A factory-set adjusting screw on a jack needs a cover that keeps dirt out of its slot and tells the user to leave it alone. The screw's head is 12.4 mm in diameter and stands 6 mm out of a boss about 19 mm wide. Its end has a 0.5 mm chamfer. It has a groove 11.6 mm in diameter, between 2 and 4 mm from the boss's face. The cover goes on by hand with a push and must stay on through knocks, rain and oily hands, but a service workshop must be able to pull it off. There is no load beyond that. We use 50,000 a year.

A part that snaps on by hand and comes off again should be soft, so I mould it in TPE, in a red that reads as a warning.

It is a plain cup, 15.5 mm across and 6.5 mm high, with a wall of about 1.5 mm and a 1.7 mm top, even enough to mould cleanly. Its floor rests on the end of the screw, which leaves the rim 1.2 mm off the boss: room for a fingernail or a blade.

Inside, a bead narrows the bore from 12.4 to 11.6 mm and drops into the screw's groove. It slopes on both sides, so the cap pushes on and pulls off, and the soft wall lets it strip off the core without a moving tool part. The outside has 1 degree of draft and a rounded top edge.

The model, in CadQuery:

```python
"""Cap, modelled top down: its rim is at z = 0, its closed top at z = -6.5.

The boss's face lies at z = 1.2; BEAD_GROOVE counts from that face, negative outward.
"""

import math

import cadquery as cq

OVERLOAD_BORE = (12.5, 6.5)
OVERLOAD_OUT = 6
CAP_D, CAP_H, CAP_TOP = 15.5, 6.5, 1.7
BEAD_D, BEAD_GROOVE = 11.6, (-4, -2)  # the cap's bead snaps into the screw's head


def section(*points):
    """Half the section of a round piece, from (diameter, z) points."""
    return cq.Workplane("XZ").polyline([(d / 2, z) for d, z in points]).close()


CAP_AT = CAP_H - CAP_TOP - OVERLOAD_OUT

bore, floor, bead = OVERLOAD_BORE[0] - 0.1, CAP_TOP - CAP_H, sum(BEAD_GROOVE) / 2 - CAP_AT
bottom_d = CAP_D - 2 * CAP_H * math.tan(math.radians(1))

inside = section(
    (0, floor),
    (bore, floor),
    (bore, bead - 1),
    (BEAD_D, bead - 0.4),
    (BEAD_D, bead + 0.2),
    (bore, bead + 1),
    (bore + 0.2, 0),
    (0, 0),
).revolve(360, (0, 0, 0), (0, 1, 0))

cap = (
    section((0, -CAP_H), (bottom_d, -CAP_H), (CAP_D, 0), (0, 0))
    .revolve(360, (0, 0, 0), (0, 1, 0))
    .faces("<Z")
    .edges()
    .fillet(1)
    .cut(inside)
)
cap = cap.faces("|Z").faces(">Z[1]").edges().fillet(0.5)

result = cap
```
